A claw arm on an underwater robot is tilted by hand about a hinge. This part ends the swing in both directions.

All positions are from the hinge's axis: y aft, z up, angles from +y toward +z.

- The arm's barrel has 10 mm radius. Two lugs on it, 12 wide, reach out to 20.5 mm.
- With the arm at its lower end, the lugs' working faces lie at 202° and 312°. The arm then turns 60° toward larger angles.
- A fixed bracket has a slot 12.4 wide, from y −8 to 18, with its floor at z −27. Its walls have a 3 mm bore in line, at y 5, z −21.
- Load: a hand pushes 30 N at the jaws, 310 mm out, about 10 N m.
- Sea water, sand. 20 a year.

The lug at 312° must already touch at the lower end, and the one at 202° must touch after 60°, at 262°. So the block is a wedge with two faces at 262° and 312°. Both point at the hinge's axis, which lets the lugs meet them flat.

The faces start at 11.5 radius, 1.5 clear of the barrel there. They overlap the lugs over 9 × 12 mm. At a mean radius of 16, 10 N m gives 625 N, or 5.8 MPa.

Between the faces the block's top is flat, and its middle lies at 11.5 × cos 25° = 10.4 radius, only 0.4 clear of the barrel. A print's error of 0.3 and a little sand can close that gap, and the barrel then rubs. Before the block is made, its top must be hollowed to 11.5 radius about the hinge's axis, which leaves 1.5 all along.

The block is 12 wide and stands on the slot's floor with a flat foot. A 3 mm pin through the bracket's bore holds it fore and aft, with 625 / (3 × 12) = 17 MPa in the hole. PA12 bears that, and a print gives the odd angles without a fixture.

CAD program (build123d, mm):

```python
"""Stop block."""

import math
from functools import cache
from build123d import *

PAD_Z = 90
RAIL_T = 6
RAIL_Z = PAD_Z + RAIL_T
SADDLE_T = 5
LEG_PIN_D = 3
HINGE_Z = 131
STOP_W, STOP_SECTOR, STOP_R, STOP_PIN_AT = 12, (262, 312), (11, 20.5, 24), (5, -21)  # the sector is measured from +y about +x
STOP_BRACKET_Y = (-8, 18)
STOP_FLOOR = 3
CLEVIS_TOP = RAIL_Z + SADDLE_T - HINGE_Z
UP = (Align.CENTER, Align.CENTER, Align.MIN)
CUT = Mode.SUBTRACT


def polar(r, angle):
    return r * math.cos(math.radians(angle)), r * math.sin(math.radians(angle))


def rod(d, z0, z1, at=(Location(),), mode=Mode.ADD):
    with Locations(*at), Locations((0, 0, min(z0, z1))):
        Cylinder(d / 2, abs(z1 - z0), align=UP, mode=mode)


def hole(d, z0, z1, at=(Location(),)):
    rod(d, z0, z1, at, CUT)


def both(size):
    return -size / 2, size / 2


def prism(sketch, z0, z1, plane=Plane.XY, mode=Mode.ADD):
    """Extrudes a sketch along a plane's normal, from z0 to z1."""
    extrude(plane.offset(z0) * sketch, amount=z1 - z0, dir=plane.z_dir, mode=mode)


def outline(points, r=0):
    with BuildSketch() as sketch:
        Polygon(*points, align=None)
        if r:
            fillet(sketch.vertices(), r)
    return sketch.sketch


STOP_CROSS_PIN = Pos(0, *STOP_PIN_AT) * Rot(0, 90, 0)


@cache
def make_stop_block():
    floor = CLEVIS_TOP + STOP_FLOOR
    (near, _, far), (first, last) = STOP_R, STOP_SECTOR
    with BuildPart() as stop:
        prism(outline([(STOP_BRACKET_Y[0], floor), (STOP_BRACKET_Y[0], floor + 2), polar(far + 1, first), polar(near + 0.5, first), polar(near + 0.5, last), polar(far, last), (polar(far, last)[0], floor)]), *both(STOP_W), Plane.YZ)
        hole(LEG_PIN_D, *both(STOP_W), [STOP_CROSS_PIN])
    return stop.part


result = make_stop_block()
```
